- Robot link from roll joint to wrist. x is the roll axis; the bend axis is parallel to z at x 280.
- Roll reducer: output face at x 124, 54 mm pilot 2 mm deep, twelve M3 on 40 mm, 17 mm central cable tube. Fixed parts within 84 mm reach x 121, wider ones x 104. A 3 mm locating pin sits on the 40 mm circle, 15° from +y toward +z.
- Wrist: 66 mm wide in z, swings ±120°.
- Bend reducer, +z side: 62 mm ring seated at z 40, 48 mm spigot, eight M3 on 54 mm. Opposite: bearing 40 × 52 × 7 mm from z −48 to −41.
- Bend servo: 40 mm square, 95 mm long, lies across at x 178 on a plate at z 52; M4 at ±18, ±36, adjusted along x.
- Tool hose gland: M12 × 1.5, 8 mm long, on the +y side at x 150, z −14.
- Side covers: M3 at x 118/232, y ±37.
- Fork cap: M3 at y ±39, z 0, on the face at x 200. Lead anchor: M4 at x 274, y 33, on the −z side.
- Mastering pins: 4 mm through the −z cheek at x 311, y 0, into the wrist; 3 mm, 4 mm deep, in the +y side at x 127, z 0.
- Root moment about 15 N m. 12 a year.

The wrist needs support on both sides, so the link ends in a fork. Its two bores must share one axis, and that axis must cross the roll axis squarely. Milling it from one block of 6061 holds this better than joining cheeks to a root.

The body is 104 mm wide. The cheeks begin 70 mm apart, which gives the 66 mm wrist 2 mm each side, and they are 17 mm thick to house the reducer's ring and the bearing. Between x 212, where the servo's pocket ends, and x 245 they are pocketed to 5 mm to save weight near the end of the arm.

A pocket through the body from x 132 to 212 takes the servo and leaves it room to slide for belt tension. It widens near the root for cables. Toward the hose it stops at y 38, which leaves 8 mm of thread for the gland below its spot face.

An 8 mm wall remains under the twelve M3 screws at the root.

The part in build123d (millimetres):

```python
"""Forearm."""

import math
from types import SimpleNamespace as Sizes
from build123d import *

FOREARM = 280
CLEAR = {3: 3.4, 4: 4.5, 5: 5.5, 6: 6.6, 8: 9, 10: 11}
SLIP = 0.04
TIGHT_SEAT, REAMED = 0.02, 0.02  # interference of a bearing in its housing; a dowel's hole is reamed so much under or over
GEAR_17 = Sizes(size=17, ratio=80, od=84, flange=7, pcd=74, screw=3, body=64, depth=28.5, out=20, end=-35.5, bore=19, shaft=24, out_d=54, out_pcd=40, out_n=12,
                out_screw=3, in_d=32, in_pcd=25.5, grams=(680, 200, 100))
PILOT = 2
FLAT = Sizes(ratio=80, od=62, ring=16, spigot_d=48, spigot=22, out=25, out_d=42, pcd=54, out_pcd=31.5, out_n=8, out_screw=3, thread=8)
MASTER = dict(J1=0, J2=0, J3=90, J4=0, J5=0, J6=0)
WRIST_MASTER = (4, 31)
GAUGE_D = 3
GAUGE_L = 4
SMALL = Sizes(name="Small", gear=GEAR_17, flange_d=108, flange=8, pcd=97, screw=4, pilot=84, play=SLIP, barrel=82, stator=70, stack=10, gap=51, rotor=42,
              journal=40, bearing=52, shaft_bore=33, shield_pcd=76, brake=68, brake_pcd=60, torque=0.75, tube=(17, 1), bush=19, wave_t=0.4)
BEARING_W = 7
J5_MOTOR_X = FOREARM - 102
COVER_WALL = 2.5
J4_SEAT = 104
FORE_ROOT = 105.5
FORE_H = 49
FORE_NOSE_R = 44
FORE_SIDE = 52
FORK = 35
FORK_X = 200
FORE_POCKET = (132, 212, 32)
FORE_ROOM = (186, -43, 38, 36)  # the pocket is wider up to this length, between these flanks and below this height
FORE_SCREWS = [(x, y) for x in (118, 232) for y in (-37, 37)]
CHEEK_POCKET, CHEEK_FLOOR = (190, 245, 30), 40  # lightens the fork under its covers
HOSE_X = 150
J5_PLATE_SCREWS = (18, 36)
WRIST_SIDE = 33
J5_BACK, J5_BEARING_Z = WRIST_SIDE - PILOT + FLAT.out, -48
COIL_R = 33
ANCHOR_EYE = (6, 10)
CUT = Mode.SUBTRACT
ACROSS = Plane.YZ  # features along x, placed by (y, z)
UPWARD = Plane.ZX  # features along y, placed by (z, x)


def circle_of(count, diameter, start=0.0, about=(0, 0)):
    turns = [math.radians(start + 360 * k / count) for k in range(count)]
    return [(about[0] + diameter / 2 * math.cos(t), about[1] + diameter / 2 * math.sin(t)) for t in turns]


def corners(x, y, about=(0, 0)):
    return [(about[0] + i * x, about[1] + j * y) for i in (-1, 1) for j in (-1, 1)]


def oblong(x0, x1, y0, y1, z=0.0, r=0.0, on=Plane.XY):
    with BuildSketch(on.offset(z)) as shape:
        with Locations(((x0 + x1) / 2, (y0 + y1) / 2)):
            RectangleRounded(x1 - x0, y1 - y0, r) if r else Rectangle(x1 - x0, y1 - y0)
    return shape.sketch


def block(x0, x1, y0, y1, z0, z1, r=0.0, on=Plane.XY, mode=Mode.ADD):
    extrude(oblong(x0, x1, y0, y1, z0, r, on), amount=z1 - z0, dir=on.z_dir, mode=mode)


def boss(d, z0, z1, at=((0, 0),), on=Plane.XY, mode=Mode.ADD):
    with BuildSketch(on.offset(z0)) as shape:
        with Locations(*at):
            Circle(d / 2)
    extrude(shape.sketch, amount=z1 - z0, dir=on.z_dir, mode=mode)


def holes(d, z0, z1, at=((0, 0),), on=Plane.XY):
    boss(d, z0, z1, at, on, CUT)


J5_AT = (FOREARM, 0)
J4_OUTPUT = J4_SEAT + GEAR_17.out


def output_pin(g, about=(0, 0), facing=1):
    """The dowel between two screws of a reducer's output; facing is -1 where the reducer is turned over."""
    return circle_of(1, g.out_pcd, facing * 180 / g.out_n, about)


def forearm_outline(z, inset, corner=0.0):
    r, root, h = FORE_NOSE_R - inset, FORE_ROOT + inset * 0.5 + COVER_WALL * 0.5 * (inset >= COVER_WALL), FORE_H - inset
    with BuildSketch(Plane.XY.offset(z)) as shape:
        with BuildLine():
            Polyline((FOREARM, r), (root, h), (root, -h), (FOREARM, -r))
            ThreePointArc((FOREARM, -r), (FOREARM + r, 0), (FOREARM, r))
        make_face()
        if corner:
            fillet(shape.vertices().group_by(Axis.X)[0], corner)
    return shape.sketch


FORK_CAP_SCREWS = [(-39, 0), (39, 0)]
HOSE_SEAT, ANCHOR_SCREW = FORE_H - 3, (FOREARM - ANCHOR_EYE[0], COIL_R)

g, (start, end, half) = GEAR_17, FORE_POCKET
with BuildPart() as link:
    extrude(forearm_outline(-FORE_SIDE, 0), amount=2 * FORE_SIDE, dir=(0, 0, 1))
    block(start, end, -half, half, -FORE_SIDE, FORE_SIDE, 9.5, mode=CUT)
    block(start, *FORE_ROOM[:3], -FORE_SIDE, FORE_ROOM[3], 9.5, mode=CUT)
    block(-FORK, FORK, FORK_X, FOREARM + 100, -FORE_H, FORE_H, 9.5, UPWARD, CUT)
    holes(g.od + 4, FORE_ROOT, J4_OUTPUT - PILOT, on=ACROSS)
    holes(g.out_d + SLIP, FORE_ROOT, J4_OUTPUT, on=ACROSS)
    holes(SMALL.tube[0], FORE_ROOT, start, on=ACROSS)
    holes(g.shaft + 3, FORE_ROOT, J4_OUTPUT + 2, on=ACROSS)
    holes(CLEAR[g.out_screw], FORE_ROOT, start + 1, circle_of(g.out_n, g.out_pcd), ACROSS)
    holes(FLAT.od + 1, J5_BACK - FLAT.ring, FORE_SIDE, [J5_AT])
    holes(FLAT.spigot_d + SLIP, 0, FORE_SIDE, [J5_AT])
    holes(3, 0, FORE_SIDE, circle_of(8, FLAT.pcd, 22.5, J5_AT))
    holes(SMALL.bearing - TIGHT_SEAT, -FORE_SIDE, J5_BEARING_Z + BEARING_W, [J5_AT])
    holes(SMALL.bearing - 4, -FORE_SIDE, 0, [J5_AT])
    holes(4, FORE_SIDE - 11, FORE_SIDE, corners(*J5_PLATE_SCREWS, (J5_MOTOR_X, 0)))
    for side in (-1, 1):
        holes(3, *sorted((side * (FORE_SIDE - 9), side * FORE_SIDE)), FORE_SCREWS)
    holes(3, FORK_X - 9, FORK_X, FORK_CAP_SCREWS, ACROSS)
    holes(4, -FORE_SIDE, 10 - FORE_SIDE, [ANCHOR_SCREW])
    holes(12, 0, FORE_H, [(-14, HOSE_X)], UPWARD)  # M12 x 1.5 for the tool hose's gland
    holes(20, HOSE_SEAT, FORE_H, [(-14, HOSE_X)], UPWARD)
    x0, x1, y = CHEEK_POCKET
    for side in (-1, 1):
        block(x0, x1, -y, y, *sorted((side * CHEEK_FLOOR, side * FORE_SIDE)), 9.5, mode=CUT)
    holes(g.out_screw - REAMED, FORE_ROOT, start + 1, output_pin(g), ACROSS)
    holes(WRIST_MASTER[0] + REAMED, -FORE_SIDE, 0, circle_of(1, 2 * WRIST_MASTER[1], MASTER["J5"], J5_AT))
    holes(GAUGE_D + REAMED, FORE_H - GAUGE_L - 1, FORE_H, [(0, start - 5)], UPWARD)

result = link.part
```
